This piece sits in the middle of a toy robot's pelvis and keeps the leg mechanism together. 100,000 a year.

Datum is the middle of the hip axle, a 4 mm steel rod that runs across. A 5 mm rod runs parallel to it, 13.5 mm ahead. Both must be held fast here, while saddles in the torso carry their outer parts. The legs' stubs end 9 mm to each side of the middle.

The torso's two halves locate the piece in 5.8 mm sockets on a line 1.5 mm below the axle. The sockets' faces lie 22 mm ahead and 14 mm behind.

A rocker 4.5 mm thick with an 8.3 mm bore turns about a vertical axis above the axle, with its middle 16 mm up. A 2.2 mm screw with a 10 mm washer keeps it on. A spring pulls the rocker forward with up to 6 N, from a hook point 31 mm ahead and 18.4 mm up.

All these points lie in one vertical plane, so the frame is a flat web, 4 mm thick, with pegs and hubs growing out of it. That shape moulds in ABS with the parting in the middle of the web. Only the rocker's screw hole needs a slide.

Pegs of 5.6 mm fore and aft drop into the torso's sockets, and the closing shell traps them without screws. Hubs round the two rods reach 8.8 and 8.5 mm out, just short of the legs' stubs. The bores grip over the middle 6 mm only, 0.03 mm under size for the rods' knurls, and open up outside that so the rods start easily.

The rocker turns on an 8 mm pin that stands 0.3 mm higher than the rocker is thick, so the washer cannot clamp it.

The spring loads the frame all the time. At its thinnest, the arm to the hook is 4.6 mm high and carries 6 N × 11.7 mm = 70 N·mm, about 5 MPa. The 2.2 mm peg for the hook sees some 10 MPa at its foot, so its creep has to be tested.

The model, in CadQuery:

```python
"""Hip frame. About the middle of the hip axle. Its pegs stand in the torso's halves."""

import cadquery as cq

DRAFT, PIN_DRAFT = 1.0, 0.6
PLAY = 0.3
GRIP = 0.03
SCREW_PILOT = 1.75
HIP_AXLE_D = 4
ROD_D = 5
ROD_AHEAD = 13.5
FRAME_GRIP = 3
STUB_END = 9
ROCKER_ARM = 16
ROCKER_PIN_D = 8
FRAME_PEGS, FRAME_PEG_D, FRAME_PEG_Z, FRAME_T = (22, 14), 5.6, -1.5, 4  # shoulders in front and behind
SPRING_POST = 31
SPRING_PEG_D = 2.2
SPRING_NOSE = 0.9
SPRING_UP = 18.4
ROCKER_T = 4.5


def post(plane, origin, d, length, draft=PIN_DRAFT):
    """A round post or hole, d across at its origin, narrowing by the draft along the plane's normal."""
    return cq.Workplane(plane, origin=origin).circle(d / 2).extrude(length, taper=draft)


def spring_peg(y, foot, level=SPRING_UP):
    """Its nose points away from the spring, and keeps the hook on."""
    r, chin = SPRING_PEG_D / 2, level + 1.2
    return (
        cq.Workplane("YZ", origin=(-r, y, 0))
        .polyline([(r, foot), (r, chin + 1.2), (-r - SPRING_NOSE, chin + 1.2), (-r - SPRING_NOSE, chin), (-r, chin), (-r, foot)])
        .close()
        .extrude(2 * r)
        .edges("|Z and >Y")
        .fillet(r - 0.1)
    )


def axle_seat(y, r):
    """A straight seat for the knurl, opening toward both ends."""
    return (
        cq.Workplane("XY", origin=(0, y, 0))
        .polyline([
            (-10, 0), (-10, r + 0.35), (-FRAME_GRIP - 0.5, r + 0.25), (-FRAME_GRIP, r),
            (FRAME_GRIP, r), (FRAME_GRIP + 0.5, r + 0.25), (10, r + 0.35), (10, 0),
        ])
        .close()
        .revolve(360, (0, 0), (1, 0))
    )


seat, (front, rear), post_foot, pin = ROCKER_ARM - ROCKER_T / 2, FRAME_PEGS, SPRING_UP - 2.4, ROCKER_PIN_D / 2
pin_top = seat + ROCKER_T + PLAY

frame = (
    cq.Workplane("YZ", origin=(-FRAME_T / 2, 0, 0))
    .polyline([
        (rear, -6), (rear, 4), (6.5, seat - 0.5), (-6.5, seat - 0.5), (-11, 9), (-SPRING_POST + 4, 9),
        (-SPRING_POST + 2.2, post_foot), (-SPRING_POST - 2.2, post_foot), (-SPRING_POST - 2.2, 5), (-front, 4), (-front, -6),
    ])
    .close()
    .extrude(FRAME_T)
)

stubs = (
    post("YZ", (0, 0, 0), HIP_AXLE_D + 5, STUB_END - 0.2, DRAFT)
    .union(post("YZ", (0, -ROD_AHEAD, 0), ROD_D + 4, STUB_END - 0.5, DRAFT))
    .union(cq.Workplane("YZ", origin=(0, -ROD_AHEAD / 2, 0)).rect(ROD_AHEAD, 3).extrude(8, taper=DRAFT))
)
frame = frame.union(stubs).union(stubs.mirror("YZ"))

frame = frame.union(post("XZ", (0, 3 - front, FRAME_PEG_Z), FRAME_PEG_D, 8))
frame = frame.union(post("ZX", (0, rear - 3, FRAME_PEG_Z), FRAME_PEG_D, 9))

rocker_pin = (
    cq.Workplane("YZ")
    .polyline([(0, seat - 5), (1.6, seat - 5), (pin + 1.5, seat - 1.5), (pin + 1.5, seat), (pin, seat), (pin, pin_top), (0, pin_top)])
    .close()
    .revolve(360, (0, 0), (0, 1))
)
frame = frame.union(rocker_pin).union(spring_peg(-SPRING_POST, post_foot - 1))

# straight seats for the knurls; the torso's saddles carry the ends
frame = frame.cut(axle_seat(0, (HIP_AXLE_D - GRIP) / 2)).cut(axle_seat(-ROD_AHEAD, (ROD_D - GRIP) / 2))
frame = frame.cut(post("YX", (0, 0, pin_top + 0.5), SCREW_PILOT + 0.1, 8.5))

result = frame
```
